**Side protection for an inspection ROV.** Heights are from the floor; lengths are from amidships.

The vehicle weighs 7.6 kg, must float, and scrapes along concrete and steel. A guard on each side keeps walls away from the thrusters.
- Its inner face lies 130 mm from the vehicle's middle plane; the outside may reach 160 mm.
- Two cross rods end on that face, 65 mm fore and aft, at height 177. They are tapped M5.
- Two steel straps lie against it, each with two 5.5 mm holes at height 62.5: 101.5 and 118.5 mm fore, and the same aft.
- A lift thruster's duct stands 4.4 mm past the inner face, within 17 mm of amidships, between heights 147 and 165.
- Water must reach the thrusters from the side, and a cross current should find little to push on.
- The vehicle stands on its skids, which are 449 mm long, not on the guards.
- 200 a year.

Polypropylene is lighter than water, so the guards help the vehicle float, and it slides along concrete without chipping. At 200 a year the shape is routed from 15 mm sheet.

The plate is 428 mm long and runs from 3 mm above the floor to 194 mm, so the skids carry the vehicle. Large corners, 72 mm at the top and 52 mm at the foot, slide over edges instead of catching.

A window takes out most of the middle. It ends at height 167, just above the duct that stands into it. Below it an arch 32 mm wide carries the straps' screws, and a slot opens the space under the arch. The frame is 27 mm wide at the top, the ends and the foot.

Six holes for M5 screws are countersunk, so no head meets the wall. The outer edges are rounded to 1 mm.

The part in CadQuery (millimetres):

```python
"""Guard. x runs along the hull, y is the height, and z = 0 is the inner face."""

import cadquery as cq

HULL_Z = 110  # height of its axis
WEB_Y = 92
WEB_HOLE_PITCH = 18
ROD_Y = 65
ROD_Z = 67
GUARD_T = 15
GUARD_L = 428
GUARD_Z = 3
GUARD_TOP = 194
GUARD_TOP_R, GUARD_FOOT_R, GUARD_EDGE = 72, 52, 1
WINDOW_L, WINDOW_TOP, WINDOW_R, SILL_Z, SILL_R, WINDOW_LOBE_R = 374, 167, 50, 97, 290, 16
ARCH_W, SLOT_Z, SLOT_END_R = 32, 30, 9  # the arch under the window, and the slot under the arch
STRAP_Y = WEB_Y + WEB_HOLE_PITCH
STRAP_W = 34
STRAP_BOLT_Z = 62.5
STRAP_BOLT_PITCH, SCREW_HOLE_5, SINK_5 = STRAP_W / 2, 5.5, 11.2  # two screws M5 through the guard
STRAP_BOLT_Y = (STRAP_BOLT_PITCH / 2, -STRAP_BOLT_PITCH / 2)

GUARD_HOLES = [(s * ROD_Y, HULL_Z + ROD_Z) for s in (1, -1)] + [(s * STRAP_Y + y, STRAP_BOLT_Z) for s in (1, -1) for y in STRAP_BOLT_Y]

window = (
    cq.Workplane("XY")
    .box(WINDOW_L, WINDOW_TOP, GUARD_T, centered=(True, False, False))
    .edges("|Z and >Y")
    .fillet(WINDOW_R)
    .cut(cq.Workplane("XY").center(0, SILL_Z - SILL_R).circle(SILL_R).extrude(GUARD_T))
    .edges("|Z and <Y")
    .fillet(WINDOW_LOBE_R)
)

slot = (
    cq.Workplane("XY")
    .center(0, SILL_Z - SILL_R)
    .circle(SILL_R - ARCH_W)
    .extrude(GUARD_T)
    .intersect(
        cq.Workplane("XY", origin=(0, SLOT_Z, 0)).box(GUARD_L, SILL_Z, GUARD_T, centered=(True, False, False))
    )
    .edges("|Z and <Y")
    .fillet(SLOT_END_R)
)

guard = (
    cq.Workplane("XY", origin=(0, GUARD_Z, 0))
    .box(GUARD_L, GUARD_TOP - GUARD_Z, GUARD_T, centered=(True, False, False))
    .edges("|Z and >Y")
    .fillet(GUARD_TOP_R)
    .edges("|Z and <Y")
    .fillet(GUARD_FOOT_R)
    .cut(window)
    .cut(slot)
    .faces(">Z")
    .edges()
    .fillet(GUARD_EDGE)
    .faces(">Z")
    .workplane(origin=(0, 0, GUARD_T))
    .pushPoints(GUARD_HOLES)
    .cskHole(SCREW_HOLE_5, SINK_5, 90)
)

result = guard
```
